On our robot this case joins the elbow housing to the forearm and holds three wrist motors with their gears in grease. Origin: elbow axis, x forward, y left, z up; mm. The forearm's axis lies at y 0, z 250.

- Elbow housing: a face at y -135 with four clearance holes for M16 (x 228 and 284, z 226 and 266), and one at y -98 with six M16 threads between x 152 and 265, z -63 and 85. Both face left, and each has a 10 mm dowel: at x 256, z 246 and at x 180, z -28.
- Motors: rear face x 190, centres 94 from the forearm's axis at three of its four diagonals; pilot 110, four M8 on 145; pinions 76 across.
- Wheels: 120 across on the forearm's axis, x 218 to 274.
- Shaft bearings: 32 × 9 ending at x 214; a carrier 124 across, x 288 to 315, whose front 6 mm are a flange 149 across.
- Forearm: face x 315, twelve M12 and two 10 mm dowels on 208.
- Elbow motor: 180 square on the elbow axis, y -98 to 142.
- Fittings: a grease nipple and a plug, M10x1, on top; four cable clips with M6 screws, one on the slant, one on top and two on the left side.

The elbow drive can put 9.7 kN m through it. 400 a year.

The case has to be stiff and hold grease, yet have four large openings, so it is a cored sand casting in ductile iron, milled on four sides.

The rear wall is 25 mm thick and the front one 26, because they carry the bearings and the screws; the plain sides are 12 to 14. The right wall is 37 mm, so that the M16 threads, drilled 33.5 deep with their tips, don't break through it. The two at x 284 reach the grease all the same: they run into two of the forearm's M12 holes, which pass 28.5 mm behind the side face, and all twelve M12, drilled 37 deep, go through the front wall. The screws end before the holes cross, the M16 22 mm deep and the M12 23.5. These two M16 and the twelve M12 must be set in sealing compound, or the case leaks. Openings of 82 mm let the pinions pass with their motors, so a motor changes without opening the case.

At the forearm, 9.7 kN m pull the hardest-loaded M12 with 4 × 9,700 / (12 × 0.208) = 15.5 kN, well under its preload of about 55.

Two separate faces hold the case. The lower one is a 25 mm foot, and an apron ties it to the case's floor, so that foot and apron form a box. One dowel on each face sets the position.

The model, in CadQuery:

```python
"""Gear case."""

import math
import cadquery as cq

FOREARM_Z = 250
STOCK = 3  # machining stock on castings
LEAD = 0.5  # lead-in chamfer
GRIP = 0.012
PITCH = {3: 0.5, 4: 0.7, 5: 0.8, 6: 1, 8: 1.25, 10: 1.5, 12: 1.75, 16: 2, 20: 2.5}
CLEAR = {3: 3.4, 4: 4.5, 5: 5.5, 6: 6.6, 8: 9, 10: 11, 12: 13.5, 16: 17.5, 20: 22}
RV3_LENGTH = 120
MOTOR_GAP = 18
DOWELS = (0, 180)
GREASE_PORT = (10, 1)
MOTOR_PILOT, MOTOR_PCD, MOTOR_SCREW = 110, 145, 8
WRIST_PINION = (2, 36)
WRIST_WHEEL = (2, 58)
HEAD_FACE = -236
CASE_Y = 135
CASE_X = (190, 315)
CASE_Z = (115, 385)
CASE_FOOT_T, CASE_DRAFT = 25, 1.1
MOTOR3_Y = HEAD_FACE + RV3_LENGTH + MOTOR_GAP
WRIST_MOTORS = (45, 315, 225)  # angle about the forearm
REAR_WALL = 214
ROOT_FLANGE = 238
ROOT_PCD = 208
WAY = {"+X": (1, 0, 0), "-X": (-1, 0, 0), "+Y": (0, 1, 0), "-Y": (0, -1, 0), "+Z": (0, 0, 1), "-Z": (0, 0, -1)}


def facing(up, *points):
    """Places at the points, with their z along one of the six ways."""
    return [cq.Plane(p, (0, 1, 0) if "X" in up else (1, 0, 0), WAY[up]).location for p in points]


def polar(r, angle):
    return r * math.cos(math.radians(angle)), r * math.sin(math.radians(angle))


def circle_of(centre, pcd, angles):
    """The points of a bolt circle about an axis along x."""
    x, y, z = centre
    return [(x, y + dy, z + dz) for dy, dz in (polar(pcd / 2, a) for a in angles)]


def oblong(x0, x1, y0, y1, r=0):
    return [(x0, y0, r), (x1, y0, r), (x1, y1, r), (x0, y1, r)]


def outline(workplane, points):
    """Draws a closed outline through corners (x, y) or (x, y, radius)."""
    corners = []
    for k, p in enumerate(points):
        here, r = cq.Vector(*p[:2]), p[2] if len(p) > 2 else 0
        if not r:
            corners.append([here])
            continue
        u, v = ((cq.Vector(*points[j % len(points)][:2]) - here).normalized() for j in (k - 1, k + 1))
        half = u.getAngle(v) / 2
        corners.append([here + u * (r / math.tan(half)), here + (u + v).normalized() * (r / math.sin(half) - r), here + v * (r / math.tan(half))])
    start = corners[-1][-1]
    drawing = workplane.moveTo(start.x, start.y)
    for corner in corners:
        drawing = drawing.lineTo(corner[0].x, corner[0].y)
        if len(corner) == 3:
            drawing = drawing.threePointArc(corner[1], corner[2])
    return drawing.close()


def slab(points, y0, y1):
    """Extrudes an outline in x and z from y0 to y1."""
    return outline(cq.Workplane("XZ", origin=(0, y1, 0)), points).extrude(y1 - y0)


def put(solid, places):
    return cq.Workplane().newObject([solid.val().moved(place) for place in places])


def spun(profile, places):
    """Revolves a profile of (radius, z) about the z of each place."""
    return put(cq.Workplane("XZ").polyline(profile).close().revolve(360, (0, 0, 0), (0, 1, 0)), places)


def flat(places, width, height):
    """The stock over a face."""
    return put(cq.Workplane().box(width, height, STOCK + 1, centered=(True, True, False)), places)


def seat(places, d, height, fit=False):
    """A round seat, placed at its floor; a fit gets a lead-in."""
    r, h = d / 2, height
    wall = [(r, h - LEAD), (r + LEAD, h), (r + LEAD, h + 0.2)] if fit else [(r, h + 0.2)]
    return spun([(0, 0), (r, 0), *wall, (0, h + 0.2)], places)


def thread(size):
    """Diameter and pitch of a thread that is given by its diameter, or by both."""
    return size if isinstance(size, tuple) else (size, PITCH[size])


def drilled(size, depth, kind):
    """Diameter and full depth of the drill that comes first."""
    if kind == "tap":
        d, pitch = thread(size)
        return round(d - pitch + 0.01, 1), depth + 2.5 * pitch
    return (size - (0.2 if size <= 13 else 0.5), depth + 2) if kind == "ream" else (size, depth)


def holes(places, size, depth, kind="drill", above=0):
    """Holes to drill, tap, ream or spot; above: metal over the mouth."""
    d, full = drilled(size, depth, kind)
    r, top = (thread(size)[0] if kind == "tap" else size) / 2, above + 0.2
    neck = [(r, -depth), (d / 2, -depth)] if full > depth else []
    tip = 0 if kind == "spot" else d / 2 * math.tan(math.radians(20))
    return spun([(0, top), (r, top), *neck, (d / 2, -full), (0, -full - tip)], places)


def centres(a, b):
    return a[0] * (a[1] + b[1]) / 2


def on_case(x, y, z, lean):
    """A place on a drafted side of the gear case; y and z are those of the side's rear edge."""
    back = CASE_X[0] - STOCK
    return cq.Location((back, y, z), (1, 0, 0), lean) * cq.Location((0, 0, 0), (0, 1, 0), CASE_DRAFT) * cq.Location((x - back, 0, 0))


(back, front), (low, top) = CASE_X, CASE_Z
WRIST_MOTOR_YZ = [polar(centres(WRIST_PINION, WRIST_WHEEL), angle) for angle in WRIST_MOTORS]
WRIST_MOTOR_AT = [(back, y, FOREARM_Z + z) for y, z in WRIST_MOTOR_YZ]
ROOT_AT = (front, 0, FOREARM_Z)
ROOT_SCREWS = range(15, 360, 30)
GEAR_CASE_GREASE = [(252, y, top + 14) for y in (-14, 84)]
CASE_BOLTS = [(x, -CASE_Y, z) for x in (228, 284) for z in (226, 266)]
FOOT_BOLTS = [(x, MOTOR3_Y, z) for x, z in ((152, -63), (165, 0), (152, 63), (212, 30), (212, 85), (265, 85))]
CASE_DOWELS = [(256, -CASE_Y, 246), (180, MOTOR3_Y, -28)]
FOOT_BOLT_SEATS = [(x, y + CASE_FOOT_T - 1, z) for x, y, z in FOOT_BOLTS]
CASE_TOOLING = [(front - 12, y, z) for y in (-55, -20, 60, 95) for z in (66, 102)]
CASE_CLIPS = [on_case(202, -106, 331, 45), cq.Location((272, *GEAR_CASE_GREASE[0][1:])), *[on_case(296, CASE_Y, z, -90) for z in (320, 150)]]

GEAR_CASE_CUTS = [
    # Side face, its bolts, foot face, its bolts and their seats, dowels
    flat(facing("-Y", (250, -CASE_Y, 204)), 132, 190),
    holes(facing("-Y", *CASE_BOLTS), 16, 26, "tap"),
    flat(facing("-Y", (212, MOTOR3_Y, low - 130)), 260, 260),
    holes(facing("-Y", *FOOT_BOLTS), CLEAR[16], CASE_FOOT_T + 1),
    holes(facing("+Y", *FOOT_BOLT_SEATS), 27, 0, "spot", 1),
    holes(facing("-Y", *CASE_DOWELS), 10, 12, "ream"),
    # Motor face, wrist motor pilots and screws
    flat(facing("-X", (back, 0, FOREARM_Z)), 2 * CASE_Y + 10, 2 * CASE_Y + 10),
    seat(facing("-X", *[(x + 7, y, z) for x, y, z in WRIST_MOTOR_AT]), MOTOR_PILOT, 7, fit=True),
    holes(facing("-X", *[p for at in WRIST_MOTOR_AT for p in circle_of(at, MOTOR_PCD, range(45, 360, 90))]), MOTOR_SCREW, 17, "tap"),
    # Forearm face, bearing ring recess and seat
    seat(facing("+X", ROOT_AT), ROOT_FLANGE + 12, STOCK),
    seat(facing("+X", (front - 6, 0, FOREARM_Z)), 150, 6),
    seat(facing("+X", (front - 28, 0, FOREARM_Z)), 124, 22, fit=True),
    # Inner shaft spot face, bearing and inner ring relief
    holes(facing("+X", (REAR_WALL, 0, FOREARM_Z)), 44, 0, "spot", 1),
    seat(facing("+X", (REAR_WALL - 9, 0, FOREARM_Z)), 32 - GRIP, 9, fit=True),
    holes(facing("+X", (REAR_WALL - 11, 0, FOREARM_Z)), 26, 0, "spot", 2),
    # Forearm screws and dowels, tooling holes, grease ports, clip screws
    holes(facing("+X", *circle_of(ROOT_AT, ROOT_PCD, ROOT_SCREWS)), 12, 31, "tap"),
    holes(facing("+X", *circle_of(ROOT_AT, ROOT_PCD, DOWELS)), 10, 12, "ream"),
    holes(facing("+X", *CASE_TOOLING), 5.5, 15),
    holes(facing("+Z", *GEAR_CASE_GREASE), GREASE_PORT, 31, "tap"),
    holes(CASE_CLIPS, 6, 10, "tap"),
]

# The cored room for the wheels, and its four openings
room = (
    outline(
        cq.Workplane("YZ", origin=(REAR_WALL + 1, 0, 0)),
        [(-98, low + 14, 30), (CASE_Y - 14, low + 14, 30), (CASE_Y - 14, top - 14, 30), (-46, top - 14, 30), (-98, 312, 40)],
    )
    .extrude(front - 26 - REAR_WALL - 1)
    .union(cq.Workplane("YZ", origin=(front - 40, 0, FOREARM_Z)).circle(118 / 2).extrude(40 + STOCK))
    .union(cq.Workplane("YZ", origin=(back - STOCK, 0, FOREARM_Z)).pushPoints(WRIST_MOTOR_YZ).circle(82 / 2).extrude(92 + STOCK))
)

# Case, forearm boss, pads for the grease ports, foot, and the lipped apron that braces it and shields the elbow motor
case = (
    outline(
        cq.Workplane("YZ", origin=(back - STOCK, 0, 0)),
        [(-CASE_Y - STOCK, low, 14), (CASE_Y, low, 14), (CASE_Y, top, 14), (-52, top, 40), (-CASE_Y - STOCK, 299, 30)],
    )
    .extrude(front - 4 - back + STOCK, taper=CASE_DRAFT)
    .faces(">X")
    .edges()
    .fillet(8)
    .union(spun([(0, -12), (ROOT_FLANGE / 2 + 4, -12), (ROOT_FLANGE / 2 + 2, STOCK), (0, STOCK)], facing("+X", ROOT_AT)))
)
for x, y, z in GEAR_CASE_GREASE:
    pad = outline(cq.Workplane("XY", origin=(0, 0, top - 6)), oblong(x - 46, x + 46, y - 26, y + 26, 10))
    case = case.union(pad.extrude(z - top + 6, taper=6))
apron = [(148, -122, 4), (160, -130, 4), (264, 42, 6), (front - 12, 42, 10), (front - 12, low + 8)]
lip = [*apron[1:], (front - 26, low + 8), (front - 26, 56), (256, 56, 10), (161, -101, 4), (148, -97, 3), (138, -115, 3)]
foot = [*apron, (back + 2, low + 8), (back + 2, low - 5), (125, 80, 20), (125, -105, 20)]
case = (
    case.union(slab(lip, MOTOR3_Y, CASE_Y - 22))
    .union(slab(foot, MOTOR3_Y - STOCK, MOTOR3_Y + CASE_FOOT_T))
    .cut(room)
)

for cutter in GEAR_CASE_CUTS:
    case = case.cut(cutter, clean=False)

result = case
```
